An oil tank's cover is bolted down on a rubber gasket. Something hard has to limit the squeeze along each short end of the rim.
- The gasket is 8 thick and must end at 6, however hard the bolts are pulled.
- Eight M12 cover bolts stand in a row at 96 pitch, centred on the rim's middle.
- The rim is flat steel, 60 wide, and the bolt line lies 34 from its inner edge. The gasket's outer edge is 18 inside the bolt line before it is squeezed, and it needs room to spread.
- Similar stops along the two long sides leave 839 between them.
- It sits outdoors, from -25 to 40 °C, beside warm mineral oil.
- It must stay in place when the cover is lifted off.
- 400 a year, two to a tank.

Flat bar, 25 x 6, gives the stop its two important sizes as bought, so it only needs sawing to length and drilling. S235 does not creep under the bolts as a softer spacer would, and it can be welded to the rim so that it stays put.

The thickness of 6 is the gasket's final height: 8 less a quarter. Once the cover touches the bar, more torque no longer crushes the rubber.

The bolts pass through the bar, in eight 14 holes. Their force then goes straight down into the rim. With a stop away from the bolt line, the cover's edge would be bent at every bolt.

At 25 wide there is 5.5 of metal on each side of a hole. The inner edge is 12.5 from the bolt line, which leaves the gasket 5.5 to spread into. The length of 830 leaves 4.5 at each end to the side stops.

CAD program (build123d, mm):

```python
"""End gasket stop."""

from build123d import *

UP = (0, 0, 1)
ON_Z = (Align.CENTER, Align.CENTER, Align.MIN)
CLEAR = {4: 4.5, 5: 5.5, 6: 6.6, 8: 9, 10: 11, 12: 14, 16: 18, 20: 22}
COVER_GAP = 6
BOLT_X = 432
END_PITCH = 96
END_BOLTS = range(-BOLT_X + END_PITCH, BOLT_X, END_PITCH)
COVER_STOP_W = 25
END_STOP_L = 830


def drill(points, d, depth, way=UP, mode=Mode.SUBTRACT):
    """Holes from the points along way, in the part being built."""
    with Locations(*[Plane(p, z_dir=way).location for p in points]):
        Cylinder(d / 2, depth, align=ON_Z, mode=mode)


length = END_STOP_L
bolts = END_BOLTS

with BuildPart() as p:
    Box(length, COVER_STOP_W, COVER_GAP, align=ON_Z)
    drill([(x, 0, 0) for x in bolts], CLEAR[12], COVER_GAP)

result = p.part
```
